A robot's forearm has an open tray on each side: one holds a belt drive, the other a moving cable loop. Each needs a cover that fitters can take off. Two per robot, 600 a year.

Measured from the wrist axis, along the forearm's middle line:

- The tray's rim is flat. It is round at the wrist, about 40 mm in radius, and widens slightly to the rear. Its rear edge is bowed: it lies 155 mm behind the axis on the middle line, 150 mm at ±33 mm and 147 mm at the corners.
- Four M3 threads, 8 mm deep, in the rim's plane: 141 mm behind at ±34 mm, and 52 mm behind at ±33 mm.
- Belt side: pulleys and screw heads stand up to 15 mm above the rim.
- Cable side: the loop stands up to 12 mm above it.
- Both trays have the same rim and threads.
- Classroom use, IP30, knocks from hands, colour to match painted metal.

Since rim and threads are symmetrical about the middle line, one shape fits both sides when turned over. That puts all 600 pieces a year on one injection mould. PC-ABS takes knocks and paint well.

The belt side sets the height. The cover is 18 mm high with a 2.2 mm wall, so its inside clears the 15 mm parts by 0.8 mm.

Its sides curve inward as they rise, by 1.5 mm over the first 6 mm of height, far more than the mould needs for draft.

Each screw sits in a 6.5 mm well with a 3 mm floor close to the rim. Short M3 x 10 screws then clamp the plastic directly on the metal, and the high crown carries no screw load. The shank holes are 3.8 mm, which takes up the moulding's shrinkage over the 89 mm between screws.

A web of plastic, 9.5 mm wide, joins each screw's post to the side wall. Without it, a narrow gap would be left at the rim: 0.35 mm at the pair near the wrist, 0.75 mm at the rear pair. The mould's steel would be too thin there and would soon break. The rear pair has a second web to the rear wall, where the gap would be 1.5 mm at the rim and close higher up. The price is plastic about 5 mm thick beside the wells, which may sink a little on the outside as it cools. The first mouldings must be looked at for this before they are painted.

CAD program (FreeCAD, mm):

```python
"""Forearm cover. The same on both sides.

Drawn in its place on the forearm: the wrist axis is at x = 302, behind it is toward -x, and the middle line is at z = 0.
The rim is at y = 50, and the cover rises from it toward +y.
"""

import math
import FreeCAD as App
import Part
from FreeCAD import Vector


def at(x, z, across):
    """A place on the rim whose z points toward +y, and whose x points across."""
    way = Vector(0, 1, 0)
    return App.Placement(Vector(x, FOREARM_RIM, z), App.Rotation(across, way.cross(across), way, "ZXY"))


def polar(radius, angle):
    return radius * math.cos(math.radians(angle)), radius * math.sin(math.radians(angle))


WRIST_X = 302
MOULD_DRAFT = 0.6
WELL_D, WELL_FLOOR, WELL_PLAY = 6.5, 3, 0.8  # round and under the heads of the covers' screws; round their shanks, for the mouldings' shrinkage
COVER_WALL = 2.2
WEB_L, WEB_W = 10, 9.5  # from a post's axis to beyond the wall's inner face; a little narrower than the post
FOREARM_REAR = 143
FOREARM_REAR_HALF = 45
FOREARM_TIP_R = 42.5
FOREARM_RIM = 50
FOREARM_CROWN = 2.5
FOREARM_COVER_X, FOREARM_COVER_H = 152, 18
FOREARM_FACETS = [(0, 0), (1.5, 0.33), (5.5, 0.66), (11, 0.9), (17, 1)]  # inset, share of the height
FOREARM_COVER_SPOTS = [(x, side * z) for x, z in ((161, 34), (250, 33)) for side in (1, -1)]


def screw_posts(places, height):
    """A post for each screw, to keep out of a cover's room."""
    r = WELL_D / 2 + 2
    post = Part.makeCone(r, r + height * math.tan(math.radians(MOULD_DRAFT)), height, Vector(0, 0, -2))
    return [post.transformed(place.toMatrix()) for place in places]


def post_webs(places, height):
    """Joins each post to the wall toward which its place's x points, where the mould's steel would be too thin."""
    sections = []
    for z, grow in ((-2, 0), (height - 2, height * math.tan(math.radians(MOULD_DRAFT)))):
        x1, x2, y = -grow, WEB_L + grow, WEB_W / 2 + grow
        sections.append(Part.makePolygon([Vector(x1, -y, z), Vector(x2, -y, z), Vector(x2, y, z), Vector(x1, y, z), Vector(x1, -y, z)]))
    web = Part.makeLoft(sections, True, True)
    return [web.transformed(place.toMatrix()) for place in places]


def well_pins(places, height, screw=3, d=WELL_D):
    """The mould's pins that leave a well for each screw."""
    mouth = d / 2 + (height - WELL_FLOOR) * math.tan(math.radians(MOULD_DRAFT))
    shank = Part.makeCylinder((screw + WELL_PLAY) / 2, WELL_FLOOR)
    pin = shank.fuse(Part.makeCone(d / 2, mouth, height - WELL_FLOOR, Vector(0, 0, WELL_FLOOR)))
    return [pin.transformed(place.toMatrix()) for place in places]


def forearm_outline(y, inset, rear, corner):
    """Side view of the forearm: it tapers a little toward its round end at the wrist."""
    slope = math.degrees(math.atan2(FOREARM_REAR_HALF - FOREARM_TIP_R, WRIST_X - FOREARM_REAR))
    x, z = polar(FOREARM_TIP_R - inset, 90 - slope)
    half = z + (WRIST_X + x - rear) * math.tan(math.radians(slope))

    # centre of the rounded rear corner, and its arc's end and middle
    cx = rear + corner
    cz = half - corner * math.tan(math.radians(slope)) - corner / math.cos(math.radians(slope))
    ex, ez = polar(corner, 90 - slope)
    mx, mz = polar(corner, (270 - slope) / 2)

    tip_1, tip_2 = Vector(WRIST_X + x, y, z), Vector(WRIST_X + x, y, -z)
    side_1, side_2 = Vector(cx + ex, y, cz + ez), Vector(cx + ex, y, -cz - ez)
    rear_1, rear_2 = Vector(rear, y, cz), Vector(rear, y, -cz)
    curves = [
        Part.LineSegment(tip_1, side_1),
        Part.Arc(side_1, Vector(cx + mx, y, cz + mz), rear_1),
        Part.LineSegment(rear_1, rear_2),
        Part.Arc(rear_2, Vector(cx + mx, y, -cz - mz), side_2),
        Part.LineSegment(side_2, tip_2),
        Part.Arc(tip_2, Vector(WRIST_X + FOREARM_TIP_R - inset, y, 0), tip_1),
    ]
    return Part.Wire([curve.toShape() for curve in curves])


def forearm_crown(wall=0):
    outlines = [forearm_outline(FOREARM_RIM + share * (FOREARM_COVER_H - wall), FOREARM_CROWN + inset + wall * (1 - share / 2), FOREARM_COVER_X + inset / 2 + wall, 9 - wall)
                for inset, share in FOREARM_FACETS]
    return Part.makeLoft(outlines, True, False, False, 8)


def forearm_cover_room(places):
    room = forearm_crown(COVER_WALL)
    for post in screw_posts(places, 25):
        room = room.cut(post)
    for web in post_webs(places, 25):  # to the side walls
        room = room.cut(web)
    for web in post_webs([at(x, z, Vector(-1, 0, 0)) for x, z in FOREARM_COVER_SPOTS[:2]], 25):  # from the rear pair to the rear wall
        room = room.cut(web)
    return room


posts = [at(x, z, Vector(0, 0, math.copysign(1, z))) for x, z in FOREARM_COVER_SPOTS]

cover = forearm_crown().cut(forearm_cover_room(posts))
for pin in well_pins(posts, 25):
    cover = cover.cut(pin)

result = cover
Part.show(result)
```
